- 35 cables rise from a robot's chassis to its control tray. This part holds each in its own place, so that none chafes on the tray's edge or is plugged in wrongly.
- Datum: middle of the tray's rear edge, on its top face.
- The tray is aluminium, 560 mm wide, with M4 threads 10.5 mm in from the edge, at the middle and 180 mm to each side. A converter stands on it, 20 mm in from the edge, so the comb may reach no further in than that.
- The cables run straight up, just behind the edge. Thirty measure 4, 5 or 6 mm; five are pairs of 1.6 mm leads. Their order is fixed.
- Fitting and removing a cable must need no tool, and must not disturb its neighbours. The plugs are already on.
- Jolts from a factory floor; no other load.
- 200 a year, with changes likely as the wiring grows.

Plugs that are already on rule out closed holes, so each cable has a keyhole: a round seat of its own diameter (4 mm for a pair of leads), with a mouth 0.8 times as wide to the rear. A cable snaps past the mouth and stays. The thin pairs wouldn't: at that ratio their mouths would be 3.2 mm wide, and a lead of 1.6 mm could slip out at a jolt. The mouths of these five seats are therefore 1.3 mm wide, so that each lead snaps in by itself.

At a pitch of 11 mm the 35 seats span 374 mm, and the tooth between the largest neighbours is still 5.5 mm wide. The seats lie 5.5 mm behind the tray's edge, so even a 6 mm cable clears the metal by 2.5 mm.

The comb is 400 x 30 mm, of 3 mm acetal, which is tough and smooth on cable jackets. Laser cutting from sheet needs no tool, so a changed cable list means only a changed drawing. Three 4.5 mm holes match the tray's threads.

The model, in CadQuery:

```python
"""Cable comb. Overhangs the tray's rear edge; each cable snaps into its own keyhole.

The origin lies in the row of seats, on the level of the tray's top face and 5.5 mm behind the middle of its rear edge. x runs to the robot's left, y to the rear.
"""

import cadquery as cq

CLEAR = {3: 3.4, 4: 4.5, 5: 5.5, 6: 6.6, 8: 9, 10: 11, 12: 13.5}
OUTRIGGER_YS = (-30, 225)
TRAY = (560, 305)
TRAY_Y = sum(OUTRIGGER_YS) / 2
COMB, COMB_T, COMB_PITCH, COMB_SCREWS = (400, 30), 3, 11, (180, -16)  # holds every cable that rises to the tray
COMB_Y = TRAY_Y + TRAY[1] / 2 + COMB_PITCH / 2
RISERS = {"front scanner": 6, "hood camera": 5, "front right light": 4, "rear edge": 4, "rear right light": 4, "right scanner": 6, "converter minus": 4, "right logic": 4,
          "right stop": 5, "right speed": 5, "right release": 4, "rear camera": 5, "right coil": 4, "converter plus": 4, "release button": 5, "floor camera": 5,
          "load pin": 4, "drives": 6, "lift": 5, "clamp": 5, "brake": 4, "left coil": 4, "encoder": 5, "hitch": 5, "hook": 5, "left release": 4, "left speed": 5,
          "left stop": 5, "left logic": 4, "left scanner": 6, "rear left light": 4, "front edge": 4, "front left light": 4, "speaker": 4, "nose camera": 5}  # diameters, from right to left
RISER_X = {name: (k - (len(RISERS) - 1) / 2) * COMB_PITCH for k, name in enumerate(RISERS)}
PAIRS, PAIR_MOUTH = ("front right light", "rear right light", "rear left light", "front left light", "speaker"), 1.3  # two leads of 1.6 each, which snap in one by one
COMB_HOLES = [(k * COMB_SCREWS[0], COMB_Y + COMB_SCREWS[1]) for k in (1, 0, -1)]

comb = (
    cq.Workplane("XY")
    .box(*COMB, COMB_T, centered=(True, True, False))
    .translate((0, (COMB_PITCH - COMB[1]) / 2, 0))
    .edges("|Z")
    .fillet(3)
)
for name, d in RISERS.items():
    mouth = PAIR_MOUTH if name in PAIRS else 0.8 * d
    keyhole = (
        cq.Workplane("XY")
        .circle(d / 2)
        .extrude(COMB_T)
        .union(cq.Workplane("XY").box(mouth, COMB_PITCH, COMB_T, centered=(True, False, False)))
    )
    comb = comb.cut(keyhole.translate((RISER_X[name], 0, 0)))

comb = (
    comb.faces(">Z")
    .workplane(origin=(0, 0, COMB_T))
    .pushPoints([(x, y - COMB_Y) for x, y in COMB_HOLES])
    .hole(CLEAR[4])
)

result = comb
```
